One screw of a small cover plate on a control box must not work loose in service, and must not come out until this part has been taken off.

Sizes are in mm from a point midway between the part's own two M3 threads, one 12 above the other. x right, y up, z out from the mounting face.
- The screw to be held has its axis at (3.5, −25). Its head is 5.5 across, with its top at z 3.4, on a washer 6.2 across.
- It may back out by 1 mm at most.
- It pushes outwards with no more than 5 N.
- The mounting face is level, made up of two plates with a gap from y −14.2 to −17.5.
- The panel ends at x 8.9.
- Indoors, wiped with alcohol. 1,000 a year.

The screw lies 19 mm below the nearer thread, so the part reaches down and puts a finger over the edge of its head. I cut it from 1.5 mm DC01 steel by laser, bend it once and zinc plate it.

The foot is 9.6 × 30 mm, with 3.4 mm holes for the two M3 screws. It ends at y −18.8, clear of the washer. A flange along its lower right edge stands up to z 6.5, and the finger runs 8 mm down from it, past the screw's axis.

The finger's underside is at z 3.8. The head can rise by about half a millimetre before it touches. It covers only 0.65 mm of the head, and play in the holes can swing it by 0.8 mm, so it is pushed towards the screw while its own screws are tightened. At 5 N the foot is loaded most at its lower hole: 5 × 19 / ((9.6 − 3.4) × 1.5² / 6) = 41 MPa, well below the steel's yield. The flange's outer face is at x 7.1, inside the panel's edge.

CAD program (CadQuery, mm):

```python
"""Side bracket."""

import cadquery as cq

M3_CLEAR = 3.4
BRACKET_T = 1.5
BRACKET_R = 0.8
BLANK_PITCH = (135, 12)

t, r, half, foot, top = BRACKET_T, BRACKET_R, 4.8, -18.8, 11.2
wall = half + r

plate = (
    cq.Workplane("XY")
    .moveTo(0, (foot + top) / 2)
    .rect(2 * half, top - foot)
    .extrude(t)
    .edges("|Z")
    .edges("<X or >Y")
    .chamfer(2)
    .faces(">Z")
    .workplane(origin=(0, 0, 0))
    .pushPoints([(0, -BLANK_PITCH[1] / 2), (0, BLANK_PITCH[1] / 2)])
    .hole(M3_CLEAR)
)

# Section of a sheet of thickness t, bent square to the inner radius r
folded = (
    cq.Workplane("XZ", origin=(0, foot, 0))
    .moveTo(0, 0)
    .lineTo(half, 0)
    .tangentArcPoint((wall + t, r + t), relative=False)
    .lineTo(wall + t, 6.5)
    .lineTo(wall, 6.5)
    .lineTo(wall, t + r)
    .tangentArcPoint((half, t), relative=False)
    .lineTo(0, t)
    .close()
    .extrude(-10.6)
)

# finger over the edge of the held screw's head
finger = cq.Workplane("XY", origin=(wall + t / 2, foot - 4, 6.5 - 2.7)).box(
    t, 8, 2.7, centered=(True, True, False)
)

result = plate.union(folded).union(finger)
```
